A belt roller turns on a fixed pin at the outside of a crawler, just ahead of a tyre. This piece closes the pin's outer end.

1. Datum: the pin's end face, z outward. The pin is 6 mm across, with an M4 thread in its end.
2. A ball bearing, 6 × 10 × 3 mm, slides on the pin with its outer face at z = −1.7. Its inner ring is 7.4 mm across. It must be kept on the pin with 0.2 mm of end float.
3. The roller turns at up to 173 rpm. It is 12 mm across and ends at z = 1.3. From there to the bearing it is open, 10 mm wide.
4. Grit and splashes must be kept from the bearing's seal.
5. The tyre passes 12.6 mm from the pin's axis.
6. 300 a year.

The float has to come from the parts, not from how hard someone tightens a screw. So the cap clamps metal on metal: a recess 1.5 mm deep seats on the pin's end and centres there, and the cap's nose then stops 0.2 mm short of the bearing. The nose is 7.4 mm across, so it can only touch the inner ring, which stands still.

Behind the nose a 9.6 mm guard fills the roller's open mouth with 0.2 mm all round. Grit has to get in under the 12 mm rim, turn a corner and then pass that gap. The rim stays 0.3 to 0.5 mm off the roller's end, as the roller floats.

An M4 pan-head screw sits in a recess 2 mm deep. The rim is chamfered by 1 mm. It is all turned work, and 303 stainless cuts freely and needs no coating in the wet.

CAD program (OpenSCAD, mm):

```openscad
// Idler cap. The screw clamps it on the pin's end, and leaves the bearings their float.
// Here z = 0 is the cap's nose, so the pin's end face lies at z = 1.5.

$fn = 96;

M4_CLEAR = 4.5;
LEAD_IN = 0.5;
ROLLER_D = 12;
CAP_T = 3;  // the rim's thickness
CAP_RECESS = [8.2, 2];  // the recess (diameter, depth) that takes in the lower part of the screw's head
IDLER_RACE = 7.4;
ROLLER_MOUTH = 3;
ROLLER_GAP = 0.5;
ROLLER_FLOAT = 0.2;
// pin and cap reach into the roller's mouths, and keep grit from the bearings' seals
GUARD_D = 9.6;
CAP_PILOT = [6.1, 1.5];

CAP_REACH = ROLLER_GAP + ROLLER_MOUTH - ROLLER_FLOAT;
top = CAP_REACH + CAP_T;
eps = 0.01;

// The half section of a round piece from [diameter, z], revolved about z.
module revolved(points) {
    rotate_extrude()
        polygon([for (p = points) [p[0] / 2, p[1]]]);
}

// [diameter, z] from the nose, which keeps the outer bearing's inner ring on the pin, to the rim.
cap_profile = [
    [IDLER_RACE, 0],
    [IDLER_RACE, ROLLER_GAP],
    [GUARD_D, ROLLER_GAP],
    [GUARD_D, CAP_REACH],
    [ROLLER_D, CAP_REACH]
];

module cap() {
    difference() {
        revolved(concat(
            [[0, 0]],
            cap_profile,
            [[ROLLER_D, top - 2 * LEAD_IN], [ROLLER_D - 4 * LEAD_IN, top], [0, top]]
        ));

        translate([0, 0, -eps])
            cylinder(d = M4_CLEAR, h = top + 2 * eps);
        translate([0, 0, top - CAP_RECESS[1]])
            cylinder(d = CAP_RECESS[0], h = CAP_RECESS[1] + eps);
        translate([0, 0, -eps])
            cylinder(d = CAP_PILOT[0], h = CAP_PILOT[1] + eps);
    }
}

cap();
```
